A robot cell's hand-held control panel rests in a holder on a corner post. This part is the holder's back: it joins the holder's two brackets to the post.

- Post: a flat steel face 120 mm wide. M5 threads on its centreline at heights 0, 305 and 515 mm, counted from the lowest.
- Brackets: two upright steel plates, 3 mm thick and 76 mm apart between centres, equal about the centreline. They are welded to this part's front from height 29 to 174.
- Load: the panel, 20 N, plus the holder itself with its brackets, about 30 N, both about 90 mm out from the post.
- A hex key must reach all three screws once the brackets are on.
- Operators pass close by, so no sharp corners.
- 40 a year.

Everything this part touches is flat, so it is a flat plate, laser-cut from 4 mm S235 and welded and coated with the holder. It needs no bend.

The brackets' outer faces are 79 mm apart. A width of 90 leaves 5.5 mm outside each for a weld bead, and still lies well inside the 120 mm face of the post.

The length is 550 mm: 15 below the lowest screw and 20 above the highest. Three plain 5.5 mm holes clear the M5 screws. The lowest lies 29 mm under the brackets and the other two lie above them, so the key comes in straight.

The load tips the holder with 50 x 0.09 = 4.5 N m. The middle screw is the first above the brackets and takes most of the pull: over the 305 mm from the lowest screw that is about 15 N. On the 131 mm from the brackets' tops to that screw it bends the plate with 2 N m, or about 8 N/mm2 where S235 yields at 235, so strength doesn't set the thickness. The corners are rounded to 6 mm.

The model, in CadQuery:

```python
"""Pendant strip. Its back lies on z = 0, and y runs up from its lower edge, 15 mm under the lowest screw; the STRIP_ heights count from the floor."""

import cadquery as cq

CLEAR = {2.5: 2.9, 3: 3.4, 4: 4.5, 5: 5.5, 6: 6.6, 8: 9, 10: 11, 16: 17.5}  # ISO 273, medium
STRIP_W, STRIP_T, STRIP_BOTTOM, STRIP_TOP = 90, 4, 880, 1430
STRIP_SCREW_Z = (STRIP_BOTTOM + 15, 1200, STRIP_TOP - 20)

strip = (
    cq.Workplane("XY")
    .box(STRIP_W, STRIP_TOP - STRIP_BOTTOM, STRIP_T, centered=(True, False, False))
    .edges("|Z")
    .fillet(6)
    .faces(">Z")
    .workplane(origin=(0, 0, 0))
    .pushPoints([(0, z - STRIP_BOTTOM) for z in STRIP_SCREW_Z])
    .hole(CLEAR[5])
)

result = strip
```
